A 12.3 kg switch box plugs onto an overhead power duct. One of these parts runs down each side of the duct, steers the box on, and carries an earthing spring. 6,000 are needed a year.

Datum: underside of the box floor, the face toward the duct, mid-length.

- The duct is 120 mm wide; the two facing parts stand 126 apart.
- Live pins hang 86 below the floor between them. The box must stand on a bench without touching the pins.
- An earthing strip 25 wide lies on the inner face, held by 3 mm rivets 13 and 22 down; it reaches 87 down.
- Two M5 screws come through the 1.5 mm steel floor, 18 outboard and 35 either side of the middle. They reach 5.3 below the floor and need a thread here.
- The box's front wall is 80 from the middle.
- Indoor use; either side of the duct.

The part needs a flat face to guide, a foot to fix to the floor and two threads. An angle in 2 mm DC01 gives all three, spot welded to the floor and painted with the box, save under the earthing strip.

The leg is 90 mm deep, so the box stands with its pins 4 mm off the bench and the whole earthing strip is backed. Its lower corners are rounded to 3 mm. The length of 154 mm keeps it 3 mm inside the front wall. The foot is 28 mm wide, which puts the screws well clear of the bend.

Two millimetres of sheet would hold only two and a half turns of M5. Collars drawn down another 2 mm give five turns without loose nuts.

At 6,000 a year a die for holes, collars and blank pays, followed by one bend. The holes are symmetrical about the middle, so one part serves both sides.

CAD program (OpenSCAD, mm):

```openscad
// Guide flange.

$fn = 96;
eps = 0.01;

plate = 2;
collar_height = 2;  // height of an extruded, tapped collar for M5
guide_x = 63;
guide_depth = 90;
guide_length = 154;
guide_foot = 28;
corner_r = 3;
earth_rivets = [-13, -22];
base_screws = [81, 35];
screw_d = 5;  // M5
rivet_r = 1.6;

// Area under the bend, inset from the sheet's outer skin; the far sides run on by over.
module bend_area(inset, over = 0) {
    hull() {
        translate([2 * plate, -2 * plate]) circle(2 * plate - inset);
        polygon([
            [guide_foot + over, -inset],
            [guide_foot + over, -guide_depth - over],
            [inset, -guide_depth - over]
        ]);
    }
}

// Section of the bent sheet; the inside radius is the plate's thickness.
module bent() {
    difference() {
        bend_area(0);
        bend_area(plate, 1);
    }
}

// Outline of the guide seen along x, with its lower corners rounded.
module guide_outline() {
    hull() {
        for (side = [-1, 1])
            translate([side * (guide_length / 2 - corner_r), -guide_depth + corner_r])
                circle(corner_r);
        translate([-guide_length / 2, -plate])
            square([guide_length, plate + 1]);
    }
}

module sheet() {
    intersection() {
        rotate([90, 0, 0])
            linear_extrude(guide_length + 2, center = true)
                bent();
        translate([-1, 0, 0])
            rotate([90, 0, 90])
                linear_extrude(guide_foot + 2)
                    guide_outline();
    }
}

// Extruded from a plate's face at z = 0, through its thickness and on toward -z.
module collar(thread_d, t) {
    translate([0, 0, -t - collar_height])
        cylinder(h = t + collar_height, d = thread_d + t);
}

module at_base_screws() {
    for (y = [-base_screws[1], base_screws[1]])
        translate([base_screws[0] - guide_x, y, 0])
            children();
}

difference() {
    union() {
        sheet();
        at_base_screws() collar(screw_d, plate);
    }
    at_base_screws()
        translate([0, 0, -plate - collar_height - eps])
            cylinder(h = plate + collar_height + 2 * eps, d = screw_d);
    for (z = earth_rivets)
        translate([-eps, 0, z])
            rotate([0, 90, 0])
                cylinder(h = plate + 2 * eps, r = rivet_r);
}
```
